The front cover of our factory robot is a thin plastic shell. It needs four supports from the cast aluminium base.

At each of the four places the base has a flat milled seat with an M8 thread, 13 mm deep, in it, and the underside of the cover's deck is 133 mm above the seat. The deck is 3 mm thick there and has a 6.5 mm hole in line with the support. Someone may kneel on the deck, which puts up to 500 N on one support.

Technicians take the cover off often. Its fastener must come out from above, and the support must stay behind in the base when it does. Fitting should take one ordinary spanner. The air is dry. Count on 4,000 a year.

Hexagon bar needs no machining along its length and gives the spanner its grip anywhere, so the post is sawn from 16 mm hexagon in 6061, with 133 mm left between shoulder and top, and threaded at both ends.

The lower end is an M8 stud, 11 mm long, made in one with the post. The hexagon's shoulder seats on the base and keeps the post upright. The upper end is tapped 11 mm deep for a stainless wire thread insert, M5 x 10. An M5 x 12 screw through the 3 mm deck reaches 9 mm into the post. The insert sits up to 0.6 mm below the top, so the screw engages it by at least 8.4 mm.

The two thread sizes are deliberate: the M8 is tightened harder than the M5, so the cover's screw comes loose first and the post stays in place.

Strength is no issue. The shoulder round the stud, about 171 mm², carries 500 N at 2.9 MPa, and aluminium saves weight over steel. It does cost thread life: a steel screw that is taken out often wears a bare M5 thread in aluminium. So the screw turns in the stainless insert instead. Its hole is drilled 5.2 mm and tapped 6.04 mm across; the insert is wound in and its tang broken off and taken out before the post is fitted to the base.

The part in build123d (millimetres):

```python
"""Front post."""

from build123d import *

SKIN = 3
FRONT_DECK_Z = 186
REAR_DECK_Z = 233
DIMPLE_DEPTH = 5
PITCH = {3: 0.5, 4: 0.7, 5: 0.8, 6: 1, 8: 1.25, 10: 1.5}
PAD_Z = 50
DOME_TOP_Z = 139
POST_HEX, POST_STUD, POST_THREAD = 16, (8, 11), 11
INSERT_TAP_D, INSERT_DRILL_D = 6.04, 5.2  # for a wire thread insert M5 x 10


def outline(points, plane=Plane.XY):
    """A polygon; a third number rounds that corner."""
    with BuildSketch() as sketch:
        with BuildLine():
            Polyline([p[:2] for p in points], close=True)
        make_face()
        for p in points:
            if len(p) > 2:
                fillet(sketch.vertices().sort_by_distance((p[0], p[1], 0))[0], p[2])
    face = sketch.face()
    return plane * (face if face.normal_at().Z > 0 else -face)


def section(points):
    """Half the section of a round piece, as (radius, z)."""
    return outline(points, Plane.XZ)


def steps(z, *lengths, bore=0):
    """Half the section of a stepped round from z upward; each step is (diameter, length)."""
    points = [(bore / 2, z)]
    for d, length in lengths:
        points += [(d / 2, z), (d / 2, z + length)]
        z += length
    return section(points + [(bore / 2, z)])


def rounds(points, d, z0, z1, plane=Plane.XY, mode=Mode.ADD):
    with BuildSketch(plane.offset(z0)) as sketch:
        with Locations(*points):
            Circle(d / 2)
    extrude(sketch.sketch, z1 - z0, mode=mode)


def holes(points, d, z0, z1, plane=Plane.XY):
    rounds(points, d, z0, z1, plane, Mode.SUBTRACT)


def hexagon(across, z0, z1, mode=Mode.ADD):
    with BuildSketch(Plane.XY.offset(z0)) as sketch:
        RegularPolygon(across / 2, 6, major_radius=False)
    extrude(sketch.sketch, z1 - z0, mode=mode)


CENTRE = [(0, 0)]
POST_LENGTHS = {"Front post": FRONT_DECK_Z - SKIN - PAD_Z, "Middle post": REAR_DECK_Z - DIMPLE_DEPTH - SKIN - PAD_Z, "Rear post": REAR_DECK_Z - SKIN - DOME_TOP_Z}
length = POST_LENGTHS["Front post"]

with BuildPart() as part:
    hexagon(POST_HEX, 0, length)
    revolve(steps(-POST_STUD[1], (POST_STUD[0], POST_STUD[1] - 2), (POST_STUD[0] - 1.4, 2)), Axis.Z)
    chamfer(part.edges().sort_by(Axis.Z)[0], 0.7)
    holes(CENTRE, INSERT_TAP_D, length - POST_THREAD, length)
    holes(CENTRE, INSERT_DRILL_D, length - POST_THREAD - 3 * PITCH[5], length)  # drilled three pitches deeper

result = part.part
```
